We lock the spindle of a dividing head by pressing a shoe into a track round its journal. Please design the shoe, 600 a year. Sizes are in mm, from the spindle's axis and the shoe's own axis, which is radial.

- **Housing:** a 22 bore guides the shoe. A 4 mm pin, parallel to the spindle at 82 radius, reaches into the bore from the rear until 9 from the shoe's axis.
- **Track:** its rear side is a cone, leaning 20° from square to the spindle and wider outward. It crosses 63 radius 1 in front of the shoe's axis. The floor is at 62, the journal's surface at 70, and the front wall 11.5 in front.
- **Screw:** it turns, pushes with 6.5 kN and must also draw the shoe back. Its end is a button 9.6 across and 2.9 thick, on a neck 7 across and 3.6 long. The button's face is at 85 when the shoe touches. The nut begins at 93.

The journal is oiled, and the spindle must not be scored.

The shoe has to wedge on the track's rear side without scoring the steel. Phosphor bronze slides on steel without seizing and is the softer of the two, so the shoe wears first.

It is a turned plug, 21.96 mm across and 28 mm long. The rear of its nose is cut away to a 20 degree ramp with the cone's own curve, so it bears on a face and not on a line. With friction of 0.12, 6.5 kN puts 6.5 / (sin 20° + 0.12 cos 20°) = 14.3 kN on about 156 mm², or 92 MPa. The nose stops at 63 mm radius, 1 mm off the track's floor, so that only the ramp carries.

A keyway 4.2 mm wide runs along the rear for the housing's pin. Without it the shoe would turn with the screw and the ramp would lose its place.

A T-slot across the outer end takes the screw's button from the side. Its 3 mm lips let the screw draw the shoe back, so no return spring is needed.

The part in build123d (millimetres):

```python
"""Brake shoe. z = 0 is the nose; its ramp faces the back and is cut to the cone of the spindle's track."""

from math import radians, tan
from build123d import *

FIT = 0.04
SLIP = 0.2
JOURNAL_D = 140
RECESS_H = 35
BRAKE_Z = 50
SHOE_D = 22
SHOE_L = 28
SHOE_SEAT = 22
SHOE_BITE = 7
RAMP = 20
RAMP_AT = 1
RAMP_L = 9
RAMP_ROUND = 2
SHOE_PIN_D = 4
SHOE_PIN_L = 6
BUTTON_D = 9.6
BUTTON_T = 2.9
BUTTON_PLAY = 0.1
NECK_D = 7
SHOE_NOSE = JOURNAL_D / 2 - SHOE_BITE
LOW = (Align.CENTER, Align.CENTER, Align.MIN)


def slope(angle):
    return tan(radians(angle))


def chamfered(points):
    """The corners (r, z) of a turned section; a third number is a chamfer."""
    corners = []
    for before, (r, z, *size), after in zip(points[-1:] + points, points, points[1:] + points[:1]):
        for other in (before, after) if size else ():
            corners.append(tuple(Vector(r, z) + Vector(other[0] - r, other[1] - z).normalized() * size[0])[:2])
        corners += [] if size else [(r, z)]
    return corners


def turned(points):
    with BuildPart() as body:
        with BuildSketch(Plane.XZ):
            Polygon(*chamfered(points), align=None)
        revolve()
    return body.part


SHOE = [(0, 0), ((SHOE_D - FIT) / 2, 0, 0.5), ((SHOE_D - FIT) / 2, SHOE_L, 0.5), (0, SHOE_L)]
KEYWAY_W, KEYWAY_FLOOR = SHOE_PIN_D + SLIP, RECESS_H + SHOE_PIN_L + SLIP - BRAKE_Z


def shoe_ramp(z):
    """The y of the shoe's ramp, z behind its nose."""
    return RAMP_AT - z * slope(RAMP)


with BuildPart() as shoe:
    add(turned(SHOE))
    with BuildSketch(Plane.YZ) as cut:
        Polygon((shoe_ramp(-2), -2), (shoe_ramp(RAMP_L), RAMP_L), (-SHOE_D, RAMP_L), (-SHOE_D, -2), align=None)
        fillet(cut.vertices().sort_by_distance((shoe_ramp(RAMP_L), RAMP_L))[0], RAMP_ROUND)
    revolve(axis=Axis((0, 0, -SHOE_NOSE), (0, 1, 0)), mode=Mode.SUBTRACT)
    with Locations((0, KEYWAY_FLOOR, 0)):  # keyway
        Box(KEYWAY_W, SHOE_D, SHOE_L, align=(Align.CENTER, Align.MAX, Align.MIN), mode=Mode.SUBTRACT)
    with Locations((0, 0, SHOE_SEAT)):  # T-slot for the screw's button
        Box(SHOE_D, BUTTON_D + 2 * SLIP, BUTTON_T + BUTTON_PLAY, align=LOW, mode=Mode.SUBTRACT)
        Box(SHOE_D, NECK_D + 2 * SLIP, SHOE_L, align=LOW, mode=Mode.SUBTRACT)

result = shoe.part
```
